Datum: the rear post's rear face, the rack hole line and the middle of the unit.
- Joins a telescoping rail to the rear post; one piece for both hands.
- Post: M6 holes 15.875 mm above and below the middle; inner edge 7.55 mm inboard; cage nuts reach 10 mm forward.
- Runs in the rail's groove: 36 mm high, 2.15 to 7.35 mm inboard, and to 8.55 mm in its upper half. The groove's lower lip is 70 mm long, 1.2 mm thick and ends 13.4 mm below the middle; raised shelves follow.
- The rail's rear end moves from 66 to 301 mm forward. About 30 mm past that, an M3 x 3 cheese head screw on the bar must meet the lip's front end.
- A bracket also slides on it, back to 14 mm. Its tongue, 13 mm high and 8.55 to 9.75 mm inboard, passes the post.
- 100 N at mid-span of 700 mm. Dry, indoors.
- 4,000 a year; a small forming tool is affordable.

A channel of 1.5 mm galvanised DC01, 35.3 mm high and 4.5 mm deep, leaves 0.7 mm of play in height and in depth before powder coating; in the groove's upper half the play in depth is 1.9 mm. It is symmetric top to bottom, so one forming die serves both hands. Rack holes, slot and threads follow.

- **Length:** 410 mm, so 94 mm of the turned-up edges stay in the rail at full depth.
- **Rear:** the neck steps 3.05 mm inboard and passes the post with 1 mm to spare. A slot 15.5 mm high lets the tongue through neck and flange.
- **Edges:** the front 10 mm toe in by 2 mm, to climb onto the shelves.
- **Nose:** it steps 3 mm outboard, so the screw's head reaches the lip and its tip clears the rail's web. Two tapped holes serve the two hands.
- **Strength:** beside the rear reliefs 29.2 x 1.5 mm remains. At most, 100 x 700 / 4 = 17,500 N·mm gives 82 MPa in bending, under the 140 MPa from which DC01 may yield.

CAD program (CadQuery, mm):

```python
"""Slide bar.

x runs forward from the rear post's rear face, z up from the middle of the unit,
and y outboard from a plane 9.75 mm inboard of the rack hole line.
"""

from math import cos, radians, tan
import cadquery as cq

T = 1.2
BAR_T = 1.5
CORNER = 1                          # radius on cut corners
FLANGE_H = 43
FLANGE_W = 15.5
HOLE_PITCH, HOLE_D = 31.75, 6.5
POST_GAP = 1                        # between neck and post: room for the flange's bend and the coat
HOLE_Y = T + POST_GAP + (465.1 - 450) / 2
GROOVE_H = 36
PLAY, SIDE_PLAY = 0.35, 0.35        # over and under the bar, and on each side of it, before coating
BAR_L, BAR_H = 410, GROOVE_H - 2 * PLAY
BAR_D = 4.5                         # over its edges
BAR_Y = 2 * T + SIDE_PLAY
REAR_CHEEK, NECK_H, NECK_X, JOGGLE = 5.5, 34, 13.7, 60
EDGE_FROM, EDGE_TO = 20, 395        # the turned-up edges
TIP_R = T / 2                       # coined on their tips, to suit the grooves' corners
RAMP_L, RAMP = 10, 2                # their front ends toe in, and ride up onto the shelves
NOTCH_W, NOTCH_Z = 2.5, 14.6        # reliefs at their ends
SLOT_H, SLOT_END, SLOT_Y = 15.5, 15, BAR_Y + BAR_T
NOSE_X, NOSE_STEP = 399.5, BAR_D - BAR_T
NOSE_L = 7.5                        # the nose is full height only past its step, outside the shelves
SCREW_X, SCREW_Z = 406, 13.5
SCREW_D = 3
BAR = BAR_Y + BAR_T / 2
NECK = T - BAR_T / 2
BAR_EDGE = [(BAR, SLOT_H / 2), (BAR, (BAR_H - BAR_T) / 2), (BAR_Y + BAR_D, (BAR_H - BAR_T) / 2)]
REAR_EAR = [(REAR_CHEEK, NECK), (-BAR_T / 2, NECK), (-BAR_T / 2, FLANGE_W)]
BAR_LINE = [(BAR_L, BAR + NOSE_STEP), (NOSE_X + NOSE_STEP / tan(radians(JOGGLE)), BAR + NOSE_STEP), (NOSE_X, BAR),
            (NECK_X, BAR), (NECK_X - (BAR - NECK) / tan(radians(JOGGLE)), NECK), *REAR_EAR[1:]]
RACK_HOLES = [(HOLE_Y, -HOLE_PITCH / 2), (HOLE_Y, HOLE_PITCH / 2)]


def bent(workplane, middle_line, thickness=BAR_T):
    """Section of a sheet along its middle line, with a bend at each corner."""
    points = [cq.Vector(*point) for point in middle_line]
    ways = [(b - a).normalized() for a, b in zip(points, points[1:])]
    radius = thickness              # of the middle line; half the thickness on the inside
    # points on the middle line, each with its direction: the ends, and three for each bend
    line = [(points[0], ways[0])]
    for corner, way_in, way_out in zip(points[1:-1], ways, ways[1:]):
        half = way_in.getAngle(way_out) / 2
        line += [
            (corner - way_in * (radius * tan(half)), way_in),
            (corner + (way_out - way_in).normalized() * (radius / cos(half) - radius), (way_in + way_out).normalized()),
            (corner + way_out * (radius * tan(half)), way_out),
        ]
    line.append((points[-1], ways[-1]))

    left, right = [
        [(p.x - way.y * offset, p.y + way.x * offset) for p, way in line]
        for offset in (thickness / 2, -thickness / 2)
    ]
    section = workplane.moveTo(*right[0])
    for side in (left, right[::-1]):
        section = section.lineTo(*side[0])
        for i in range(1, len(side) - 1, 3):
            section = section.lineTo(*side[i]).threePointArc(side[i + 1], side[i + 2])
        section = section.lineTo(*side[-1])
    return section.close()


def bar_edge():
    """Section of the bar's upper edge, where its front end begins to toe in."""
    edge = bent(cq.Workplane("YZ", origin=(EDGE_TO - RAMP_L, 0, 0)), BAR_EDGE)
    return edge.val().fillet2D(TIP_R, edge.vertices(">Y and >Z").vals())


def along_edge(section):
    """A section that runs along the upper edge of the bar, and toes in at the front."""
    straight, ramp = [
        cq.Workplane(obj=cq.Solid.extrudeLinear(section, [], way))
        for way in (cq.Vector(EDGE_FROM + RAMP_L - EDGE_TO, 0, 0), cq.Vector(RAMP_L, 0, -RAMP))
    ]
    return straight.union(ramp)


# strip with a stepped nose, a stepped neck and the rear flange
bar = (
    bent(cq.Workplane("XY", origin=(0, 0, -NECK_H / 2)), BAR_LINE)
    .extrude(NECK_H)
    .edges("|Y and >X")
    .fillet(2 * CORNER)
)
ear = (
    bent(cq.Workplane("XY", origin=(0, 0, -FLANGE_H / 2)), REAR_EAR)
    .extrude(FLANGE_H)
    .edges("(|Y and >X) or (|X and >Y)")
    .fillet(CORNER)
)
bar = bar.union(ear)

# turned-up edges between reliefs
relief = (
    cq.Workplane("XY")
    .box(BAR_L - NOSE_L - EDGE_FROM + NOTCH_W, HOLE_Y, BAR_D, centered=False)
    .edges("|Y")
    .fillet(TIP_R)
    .translate((EDGE_FROM - NOTCH_W, 0, NOTCH_Z))
)
ramp_relief = (
    cq.Workplane("XY")
    .box(RAMP_L + NOTCH_W, HOLE_Y, BAR_D, centered=False)
    .edges("|Y")
    .fillet(TIP_R)
    .translate((EDGE_TO - RAMP_L, 0, NOTCH_Z - RAMP))
)
relief = relief.union(ramp_relief)
edge = along_edge(bar_edge())
bar = bar.cut(relief).cut(relief.mirror("XY")).union(edge).union(edge.mirror("XY"))

# slot for the bracket's tongue, through neck and flange
slot = (
    cq.Workplane("XY", origin=(0, 0, -SLOT_H / 2))
    .polyline([(-BAR_T, -T), (SLOT_END, -T), (SLOT_END, HOLE_Y), (REAR_CHEEK, HOLE_Y),
               (REAR_CHEEK, SLOT_Y), (-BAR_T, SLOT_Y)])
    .close()
    .extrude(SLOT_H)
)
rack_holes = cq.Workplane("YZ").pushPoints(RACK_HOLES).circle(HOLE_D / 2).extrude(-BAR_T)

# tapped for the stop screw; the upper hole serves the other hand
screw_holes = (
    cq.Workplane("XZ")
    .pushPoints([(SCREW_X, SCREW_Z), (SCREW_X, -SCREW_Z)])
    .circle(SCREW_D / 2)
    .extrude(-HOLE_Y)
)

result = bar.cut(slot).cut(rack_holes).cut(screw_holes)
```
